Please design the sheet for a servo motor's stator core. The core is 56 mm long and works with an eight-pole magnet rotor, 64.6 mm over its band, at up to 4,000 rpm. Peak torque is 21 N m.

Everything is centred on the shaft. The core sits in an aluminium frame with a 115 mm bore, which must grip it when cold; resin takes over at 100 °C. Two 4 mm dowels reach in from the frame at the bottom, to 55.3 mm from the axis, and key the core. The sheets must be joined into one core before winding, with nothing standing proud of the outside.

There are twelve coils, one round each tooth, with 62 turns of 0.85 mm wire. The winding needle works from the bore and needs a 3 mm way. We build 6,000 motors a year.

At 4,000 rpm eight poles give 267 Hz, so eddy currents call for thin sheet: M270-35A, 0.35 mm. At 160 sheets a motor, or 960,000 a year, a progressive die is the obvious process.

The outside is 115.09 mm, 0.09 over the frame's bore, for the cold grip. The bore of 66 leaves 0.7 mm round the rotor's band.

Teeth are 9 mm wide. Neighbouring teeth are 120° apart in phase, so the yoke carries 1/√3 of a tooth's flux and needs 5.2 mm; at the slot's deepest corner it has 5.8. The slot mouths are 3 mm, just the needle's way.

Six half-round grooves on the outside take the welds that join the sheets, below the surface. They lie behind teeth, where the yoke is thickest. A notch 4.1 wide and 2.4 deep at the bottom takes the dowels, which reach in 2.2.

CAD program (CadQuery, mm):

```python
"""Stator lamination."""

import math
import cadquery as cq

DOWEL_D = 4
CORE_PIN_ANGLE = 270
CORE_D = 115
CORE_BORE = 66
CORE_SHRINK = 0.09
SHEET_T = 0.35
SLOTS, TOOTH_W, SHOE_X, YOKE_X, SLOT_MOUTH = 12, 9, 35, 50, 3
WELD_GROOVES, WELD_GROOVE_D = 6, 3
CORE_WAY_W, CORE_WAY_DEPTH = DOWEL_D + 0.1, 2.4


def polar(r, angle):
    return r * math.cos(math.radians(angle)), r * math.sin(math.radians(angle))


def slope(length, angle):
    return length * math.tan(math.radians(angle))


TOOTH_PITCH = 360 / SLOTS


def slot_half_width(x, gap=0):
    """From a tooth's middle to gap short of the middle of the next slot, at x along the tooth."""
    return slope(x, TOOTH_PITCH / 2) - gap / math.cos(math.radians(TOOTH_PITCH / 2))


def stator_slot():
    """The slot that follows the tooth on the x axis, open to the bore."""
    mouth_x = CORE_BORE / 2 - 3
    side = [(mouth_x, slot_half_width(mouth_x, SLOT_MOUTH / 2)), (SHOE_X, slot_half_width(SHOE_X, SLOT_MOUTH / 2)),
            (SHOE_X, TOOTH_W / 2), (YOKE_X, TOOTH_W / 2)]
    far_side = [polar(math.hypot(x, y), TOOTH_PITCH - math.degrees(math.atan2(y, x))) for x, y in reversed(side)]
    points = [(mouth_x, slot_half_width(mouth_x)), *side, (YOKE_X, slot_half_width(YOKE_X)), *far_side]
    return cq.Workplane("XY").polyline(points).close().extrude(SHEET_T)


sheet = (
    cq.Workplane("XY")
    .circle((CORE_D + CORE_SHRINK) / 2)
    .circle(CORE_BORE / 2)
    .extrude(SHEET_T)
)

slot = stator_slot()
for i in range(SLOTS):
    sheet = sheet.cut(slot.rotate((0, 0, 0), (0, 0, 1), i * TOOTH_PITCH))

weld_grooves = (
    cq.Workplane("XY")
    .polarArray(CORE_D / 2, 0, 360, WELD_GROOVES)
    .circle(WELD_GROOVE_D / 2)
    .extrude(SHEET_T)
)

# The notch for the frame's two pins.
core_way = (
    cq.Workplane("XY")
    .polarArray(CORE_D / 2, CORE_PIN_ANGLE, 360, 1)
    .rect(2 * CORE_WAY_DEPTH, CORE_WAY_W)
    .extrude(SHEET_T)
)

result = sheet.cut(weld_grooves).cut(core_way)
```
